Left half of the body of a 1 kg hand-thrown model plane that lands on grass. In mm: x forward, y left from the joint with the right half, z up from the belly.

- Wing: flat sole at z 101, x -5 to 182. Two cross plates, 14 x 100 x 3, tops at z 96 (x 158) and 88 (x 50), pull up 10 N and 6 N on this half.
- Motor wall: to y 25, z 51 to 97, x -9 to -4; behind it the motor, 28 across, axis at z 78.5.
- Lid: sill z 74 ahead of x 312; magnet 8 x 2 at x 434.5; tongue 24 x 2 at z 101, back to x 275.
- Battery rail: outer face y 36, z 27 to 40, x 192 to 388; an ear at its front end reaches x 417 and z 50.
- Battery tray: z 33 to 35, its tip to x 441 and y 16; on it a 2 mm plywood stop at x 435.5, with the battery against its back.
- Deck: underside z 25, edge y 61.5, x 328 to 386.
- Camera: 14 square, centre x 444, z 52.

The electronics need cooling air. Make it light; 6,000 a year.

The body has to be light, yet take a belly landing. I mould it in our 150 g/L foam. A solid half would weigh about 400 g, so this is a 3.7 mm shell.

Material goes back where something pushes. The floor is filled level to z 6 from x = 35 to 238, where it lands, which makes it 6 mm thick at the joint and 4.6 mm at y = 40. Three 3.2 mm frames stiffen belly and sides. Apart from the seats of the camera, its lead and the battery tray's tip, the nose is solid ahead of x = 438, to crush before the battery does. It can't do so behind the camera: the lens ends 0.5 mm from the tip of the nose, and a head-on knock drives the camera 1 mm back on to the battery's plywood stop, which has to spread the blow over the pack's end.

Brackets on the wall hold the ends of the wing's cross plates. The front one bears 10 N on about 14 x 7 mm of foam, or 0.1 MPa. The seats of the cross plates, motor wall, rail and camera are open to the joint, so these drop in before the halves close.

The mould opens sideways, so belly and deck lean 1.5° from the joint. The bosses round four sockets (x = 100, 236, 300 and 412) and the pad over the lid's tongue run on to the side wall, and widen toward it by 0.5° a side. The sockets need only 8.2 mm of boss and the tongue a pad out to 16.2 mm, but the hollow behind such short ones, up to about 9 mm high, would trap the core. Running all five on adds less than 3 g. Two hatch rings in the belly would catch on the mould too, so the model leaves them out. They are cut once the halves are glued: 76 and 56 mm across, round x = 192 on the joint, 2 mm wide and 1.4 mm deep. Six sockets, 5.2 mm across, take the right half's pegs and line up the seam. An oval mouth in the nose lets air in, and a recess at the lower edge gives the thrower's fingers a hold.

CAD program (CadQuery, mm):

```python
"""Pod left."""

import math
import cadquery as cq

DRAFT = 1  # moulded walls, degrees
GLUE = 0.1  # bond line
PLAY = 0.2  # moulded and laser-cut fits
PLY, THICK_PLY = 2, 3
FAR = 100  # reach of a cut that runs out
POD_WALL = 3.7
RIB_T = 3.2
POD_ROWS = [
    (-34, 32, 41, 128, 2.6, 3), (-5, 46, 17, 126, 2.8, 3.5), (25, 61, 2, 117, 3.4, 5), (60, 68, 0, 109, 4.6, 6),
    (120, 69, 0, 109, 5, 6), (190, 69, 0, 108, 4.6, 6), (260, 70, 0, 110, 3.6, 5.6), (320, 72, 0, 112, 2.9, 5),
    (368, 71, 2, 109, 2.5, 4.2), (407, 63, 6, 99, 2.2, 3.6), (431, 50, 13, 87, 2.1, 3.2), (446, 32, 23, 75, 2, 2.7),
    (453, 16, 35, 62, 2, 2.2), (455, 4, 44, 52, 2, 2)]
POD_TAIL, POD_NOSE, POD_SIDE = POD_ROWS[0][0], POD_ROWS[-1][0], POD_ROWS[5][1]
POD_SECTIONS = 34
POD_LEAN = 1.5  # draft of belly and deck from the centre seam
CANOPY_Z, CANOPY_X, CANOPY_RAKE = 74, 312, 38  # sill, its rear end, slope of the rear seam
SCORE, SCORE_DEPTH = 2, 1.4  # lines of the pre-cut hatches
HATCH_X, HATCH_Z, HATCH_R = (55, 197), (34, 87), 4
GRIP_X, GRIP_RADII, GRIP_FLOOR = 170, (42, 20), 55
INLET_AT, INLET_RADII, INLET_FLOOR = (427, 40), (14, 4.5), 20
ROOM_X, BULKHEAD_X = (-18, 438), 0  # the nose ahead of the room is solid but for the seats cut in it
FLOOR_X, FLOOR_Z = (35, 238), 6  # the belly is thicker where it lands
FRAMES_X, FRAME_Y, FRAME_Z, FRAME_R = (100, 150, 236), 56, 12, 16  # ribs across the belly and up the sides
PORT_Z, PORT_FLARE = 52, 40
LIP, LIP_H = 442.5, 9  # finger notch under the canopy's front edge
SHELF_X, SHELF_Z = 427, 68  # under the canopy's magnet
PEGS = [(-22, 115), (-25, 45), (100, 6.5), (236, 102.5), (300, 6.5), (412, 14)]
PEG_D, PEG_H, PEG_DRAFT = 5, 4, 5
MAGNET_X, MAGNET_D, MAGNET_H = 434.5, 8, 2
TONGUE_X, TONGUE_W, TONGUE_Z = (275, 312), 24, 101
WELL_HALF, WELL_Z, WELL_R = 21, (55, 104), 8
FIREWALL_X, FIREWALL_HALF, FIREWALL_Z = -9, 25, (51, 97)
DUCT_HALF, DUCT_Z = 20, (57, 94.5)
WING_Z = 101  # the flat sole
WING_ROWS = [(0, 182, -5, 0, 0, 18, 0), (55, 182, -5, 0, 0, 18, 0), (556, 179.5, 22, 0, 0, 16, 0)]
AIRFOIL = [  # flat-soled, in per cent: of the chord; top and sole, of the thickness
    (0, 32, 32), (1, 49, 16), (3.5, 67, 5), (7.5, 82, 0), (13, 93, 0), (20, 100, 0), (30, 99, 0), (45, 85, 0), (60, 63, 0), (80, 31, 0), (100, 0, 0)]
FLAT_FROM = 3  # row of AIRFOIL at which the sole is flat
ROOT_NOSE, ROOT_TAIL = WING_ROWS[0][1:3]
HUMP_X = (ROOT_TAIL - 1, 55)
SOLE_NOSE = 167.5
BOLT_Y, BOLTS = 36, [(158, 118), (50, 110)]  # x, and top of the cup under each wing bolt's head; it stands CUP_H tall on the cross plate
CUP_H = 22
NUT_PLATE, RETAINER = (14, 100), 12.5
RAIL_X, RAIL_Y, RAIL_Z = (192, 388), 34, (27, 40)
BRACKET_X, BRACKET_T = FRAMES_X[-1], 5
TRAY_X, TRAY_Z, TRAY_NOSE = (266, 441), 33, (404, 16)  # clear for packs of up to 140 x 45 x 25
STOP_HALF = 23
DECK_X = (328, 386)
DECK_Z = RAIL_Z[0] - PLY
DECK_LEDGE_Y = 54
CAMERA, LENS, CAMERA_X = (11, 14, 14), (8, 5), 444


def tan(degrees):
    return math.tan(math.radians(degrees))


def about(middle, size):
    return middle - size / 2, middle + size / 2


def wider(span, by):
    return span[0] - by, span[1] + by


def polygon(points, radius=0):
    outline = cq.Sketch().polygon([*points, points[0]])
    return outline.vertices().fillet(radius) if radius else outline


def rectangle(u, v, radius=0):
    return polygon([(u[0], v[0]), (u[1], v[0]), (u[1], v[1]), (u[0], v[1])], radius)


def block(x, y, z):
    return cq.Workplane("XY", origin=(x[0], y[0], z[0])).box(x[1] - x[0], y[1] - y[0], z[1] - z[0], centered=False)


def drawn(outline, start, end, plane="XY", draft=DRAFT):
    """The outline drawn from start to end along the plane's normal; it narrows by the draft on its way."""
    return cq.Workplane(plane).workplane(offset=start).placeSketch(outline).extrude(end - start, taper=draft)


def post(at, d, start, end, plane="XY", draft=0):
    """A round boss or bore along the plane's normal, d across at its start."""
    frame = cq.Plane.named(plane)
    seat, way = frame.toWorldCoords((*at, start)), frame.zDir * (end - start)
    length = abs(end - start)
    if draft:
        solid = cq.Solid.makeCone(d / 2, d / 2 - length * tan(draft), length, seat, way)
    else:
        solid = cq.Solid.makeCylinder(d / 2, length, seat, way)
    return cq.Workplane(obj=solid)


def oval(at, radii, start, end, plane):
    """A drafted elliptic recess."""
    less = abs(end - start) * tan(2 * DRAFT)
    return (
        cq.Workplane(plane).workplane(offset=start).center(*at)
        .ellipse(*radii)
        .workplane(offset=end - start)
        .ellipse(radii[0] - less, radii[1] - less)
        .loft()
    )


def scored(u, v, radius, width, start, end, plane, draft=2 * DRAFT):
    """A narrow drafted groove just inside the rounded rectangle."""
    inset = width - abs(end - start) * tan(draft)
    island = rectangle(wider(u, -inset), wider(v, -inset), max(radius - inset, 0))
    return drawn(rectangle(u, v, radius), start, end, plane, draft).cut(drawn(island, end, start, plane, draft))


def even(rows, count):
    """Rows at even steps, on curves that pass through the given ones and never overshoot them."""
    steps = [math.hypot(b[0] - a[0], max(abs(v - u) for u, v in zip(a[1:4], b[1:4]))) for a, b in zip(rows, rows[1:])]
    rates = [[(v - u) / h for u, v in zip(a, b)] for a, b, h in zip(rows, rows[1:], steps)]
    slopes = [rates[0], *([2 * p * q / (p + q) if p * q > 0 else 0 for p, q in zip(a, b)] for a, b in zip(rates, rates[1:])), rates[-1]]
    out = []
    for i in range(count):
        s, k = i * sum(steps) / (count - 1), 0
        while k < len(steps) - 1 and s > steps[k]:
            s, k = s - steps[k], k + 1
        t, h = s / steps[k], steps[k]
        out.append([(1 + 2 * t) * (1 - t) ** 2 * a + t * (1 - t) ** 2 * h * p + t * t * (3 - 2 * t) * b + t * t * (t - 1) * h * q
                    for a, b, p, q in zip(rows[k], rows[k + 1], slopes[k], slopes[k + 1])])
    return out


def pod_section(x, half, z0, z1, above, below, points=20):
    """The right half of a section across the pod; belly and deck lean away from the centre seam."""
    fine = []
    for k in range(401):
        turn = math.pi * k / 400
        power = 2 / (below if k < 200 else above)
        out = half * math.sin(turn) ** power if 0 < k < 400 else 0
        high = ((z1 - z0) / 2 - out * tan(POD_LEAN)) * math.copysign(abs(math.cos(turn)) ** power, -math.cos(turn))
        fine.append(cq.Vector(x, -out, (z0 + z1) / 2 + high))
    run = [0]
    for a, b in zip(fine, fine[1:]):
        run.append(run[-1] + (b - a).Length)
    through = [fine[0]]
    for k in range(1, points):
        s = run[-1] * k / points
        i = sum(r <= s for r in run) - 1
        through.append(fine[i] + (fine[i + 1] - fine[i]) * ((s - run[i]) / (run[i + 1] - run[i])))
    through.append(fine[-1])
    ways = [cq.Vector(0, way, tan(POD_LEAN)).normalized() * (run[-1] / points) for way in (-1, 1)]
    side = cq.Edge.makeSpline(through, tangents=ways, parameters=list(range(points + 1)), scale=False)
    return cq.Wire.assembleEdges([side, cq.Edge.makeLine(fine[-1], fine[0])])


def pod_skin():
    return cq.Workplane(obj=cq.Solid.makeLoft([pod_section(*row) for row in even(POD_ROWS, POD_SECTIONS)]))


def pod_inside(depth):
    """The right half of what lies so deep under the skin."""
    rows, sections = even(POD_ROWS, POD_SECTIONS), []
    for before, (x, half, z0, z1, *fullness), after in zip([rows[0], *rows], rows, rows[1:]):
        side, belly, deck = (depth * math.hypot(1, (after[k] - before[k]) / (after[0] - before[0])) for k in (1, 2, 3))
        sections.append(pod_section(x, half - side, z0 + belly, z1 - deck, *(n + (n - 2) * depth / 25 for n in fullness)))
    return cq.Workplane(obj=cq.Solid.makeLoft(sections))


def airfoil_sole(y, nose, tail, nose_rise, tail_rise, thick, arch):
    """Points (x, z) of a wing section's sole from nose to tail."""
    def point(u, high):
        return nose + (tail - nose) * u, WING_Z + nose_rise + (tail_rise - nose_rise) * u + 4 * arch * u * (1 - u) + high
    return [point(u / 100, thick * sole / 100) for u, _, sole in AIRFOIL]


TRAY_TOP = TRAY_Z + PLY


def canopy_outline():
    return polygon([(CANOPY_X, CANOPY_Z), (POD_NOSE + 10, CANOPY_Z), (POD_NOSE + 10, CANOPY_Z + FAR),
                    (CANOPY_X - FAR * tan(CANOPY_RAKE), CANOPY_Z + FAR)])


def pod_seats():
    """Canopy sill and wing saddle, open from above."""
    nose = airfoil_sole(*WING_ROWS[0])[FLAT_FROM:0:-1] + [(ROOT_NOSE + 0.5, WING_Z + 4)]
    rear, top = HUMP_X[0] - 0.5, CANOPY_Z + FAR
    saddle = (
        cq.Workplane("XZ").workplane(offset=-1)
        .spline(nose, tangents=[(1, 0), (1, 1)])
        .lineTo(nose[-1][0] + 2, top)
        .lineTo(rear - 2, top)
        .lineTo(rear, WING_Z)
        .close()
        .extrude(FAR + 1)
    )
    return [drawn(canopy_outline(), -1, FAR, "XZ", 0), saddle]


def pod_recesses():
    """Hatch line, finger grip and air inlet in the right side, and the notch under the canopy's lip."""
    notch = polygon([(LIP, CANOPY_Z + 1), (LIP, CANOPY_Z - LIP_H / 3), (POD_NOSE + 1, CANOPY_Z - LIP_H), (POD_NOSE + 1, CANOPY_Z + 1)])
    return [scored(HATCH_X, HATCH_Z, HATCH_R, SCORE, POD_SIDE + 1, GRIP_FLOOR, "XZ", DRAFT).cut(pod_inside(SCORE_DEPTH)),
            oval((GRIP_X, 0), GRIP_RADII, POD_SIDE + 1, GRIP_FLOOR, "XZ"),
            oval(INLET_AT, INLET_RADII, POD_SIDE + 1, INLET_FLOOR, "XZ"),
            drawn(notch, 2 * INLET_FLOOR, -1, "XZ")]


def nut_plate_z(top):
    return top - CUP_H - THICK_PLY, top - CUP_H


def tongue_pad():
    """Runs on to the side wall and thickens toward it, so that the core draws out."""
    return drawn(rectangle(wider(TONGUE_X, RIB_T + 2), (TONGUE_Z - 2, TONGUE_Z + FAR)), FAR, -1, "XZ", DRAFT / 2)


def tongue_seat():
    return block(wider(TONGUE_X, 0.5), about(0, TONGUE_W + 2 * PLAY), (TONGUE_Z - 2, TONGUE_Z + PLY))


def pod_room():
    """The hollow of the right half, less all that stands in from its wall."""
    def bulkhead(x, z=(0, 2 * FAR)):
        return block(x, about(0, 2 * FAR), z)

    def bracket(x, z, reach):
        return drawn(rectangle(wider(x, 1), wider(z, RIB_T + 1), 2), POD_SIDE + 5, reach + 0.5, "XZ")

    def frame(x):
        opening = polygon([(-FRAME_Y, FRAME_Z + 1), (FRAME_Y, FRAME_Z - 1), (FRAME_Y, 2 * FAR), (-FRAME_Y, 2 * FAR)], FRAME_R)
        return bulkhead(about(x, RIB_T), (0, WING_Z + 5)).cut(drawn(opening, *about(x, 2 * RIB_T), "YZ", 0))

    hatch_back = wider(HATCH_X, RIB_T), wider(HATCH_Z, RIB_T), HATCH_R + RIB_T
    pads = [
        bulkhead((POD_TAIL - 1, ROOM_X[0])), bulkhead((ROOM_X[1], POD_NOSE)),
        bulkhead((POD_TAIL, BULKHEAD_X), (FIREWALL_Z[0] - POD_WALL, 2 * FAR)),  # round the firewall
        bulkhead((SOLE_NOSE + 2, ROOT_NOSE + POD_WALL + 1), (WING_Z - RIB_T, 2 * FAR)),  # under the wing's nose
        bulkhead(FLOOR_X, (0, FLOOR_Z)), *[frame(x) for x in FRAMES_X], bulkhead((SHELF_X, POD_NOSE), (SHELF_Z, 2 * FAR)),
        scored(*hatch_back, SCORE + 2 * RIB_T, POD_SIDE + 1, GRIP_FLOOR, "XZ", 0).cut(pod_inside(SCORE_DEPTH + RIB_T)),  # behind the hatch line
        oval((GRIP_X, 0), [r + POD_WALL for r in GRIP_RADII], POD_SIDE + 1, GRIP_FLOOR - POD_WALL, "XZ"),  # behind the grip
        *[post(at, PEG_D + 2 * RIB_T + 1, -1, FAR, "XZ", -DRAFT / 2) for at in PEGS],  # on to the side wall too
        *[bracket(about(x, NUT_PLATE[0] + 2 * RIB_T), nut_plate_z(top), BOLT_Y + RETAINER / 2) for x, top in BOLTS],
        bracket(about(BRACKET_X, BRACKET_T), RAIL_Z, RAIL_Y), block(DECK_X, (-FAR, -DECK_LEDGE_Y), (DECK_Z - RIB_T, DECK_Z)), tongue_pad()]
    room = pod_inside(POD_WALL)
    for pad in pads:
        room = room.cut(pad)
    return room


def motor_well():
    """Sunk into the rear face, down to the firewall."""
    def rim(x, half, z):
        corners = [(-half, z[0] + 1), (half, z[0] - 1), (half, z[1] + 1), (-half, z[1] - 1)]
        return polygon(corners, WELL_R).moved(cq.Location(cq.Vector(0, 0, x)))
    return (
        cq.Workplane("YZ")
        .placeSketch(
            rim(POD_TAIL - 1, WELL_HALF + 1, WELL_Z),
            rim(FIREWALL_X + 1, WELL_HALF, (WELL_Z[0] + 1, FIREWALL_Z[1] - 2)),
        )
        .loft(ruled=True)
    )


def slot(x, z, depth):
    """Open to the centre seam, and so deep into the right half."""
    lean = (depth + 1) * tan(DRAFT / 2)
    return drawn(rectangle(wider(x, lean), wider(z, lean)), -1, depth, "XZ", DRAFT / 2)


def pod_slots():
    """Seats of the plywood, and the air's way to the motor."""
    return [slot((FIREWALL_X, FIREWALL_X + THICK_PLY + PLY), FIREWALL_Z, FIREWALL_HALF + PLAY),
            slot((FIREWALL_X + PLY, BULKHEAD_X + 1), DUCT_Z, DUCT_HALF),
            *[slot(about(x, NUT_PLATE[0]), nut_plate_z(top), NUT_PLATE[1] / 2 + PLAY) for x, top in BOLTS],
            slot(RAIL_X, RAIL_Z, RAIL_Y + PLY), tongue_seat()]


def nose_seats():
    """In the solid nose: the camera with its port and lead, the magnet, and the tip of the tray."""
    face, rear, bore = CAMERA_X + CAMERA[0] / 2, ROOM_X[1] - 1, LENS[0] + 2 * PLAY
    flare = face + LENS[1] / 2
    return [slot((rear, face), about(PORT_Z, CAMERA[2]), CAMERA[1] / 2 + GLUE),
            post((0, PORT_Z), bore, CAMERA_X, flare, "YZ").union(post((0, PORT_Z), bore, flare, POD_NOSE + 1, "YZ", -PORT_FLARE)),
            slot((rear, ROOM_X[1] + 3), about(PORT_Z, 4), STOP_HALF + 5),
            post((MAGNET_X, 0), MAGNET_D + 2 * GLUE, CANOPY_Z - MAGNET_H, CANOPY_Z + 1),
            slot((rear, TRAY_X[1] + 1), wider((TRAY_Z, TRAY_TOP), 1), TRAY_NOSE[1] + 3)]


def pod_pegs(grown=0):
    """Pegs on the right half, and grown by the bond line their sockets in the left."""
    return [post(at, PEG_D + 2 * grown, 0, -PEG_H - 3 * grown, "XZ", PEG_DRAFT) for at in PEGS]


def pod_shell():
    """As moulded: the hatch rings in the belly are cut once the halves are glued."""
    shell = pod_skin()
    for cut in (pod_room(), *pod_seats(), motor_well(), *pod_slots(), *nose_seats(), *pod_recesses()):
        shell = shell.cut(cut)
    return shell


half = pod_shell().mirror("XZ")
for socket in pod_pegs(GLUE):
    half = half.cut(socket)

result = half
```
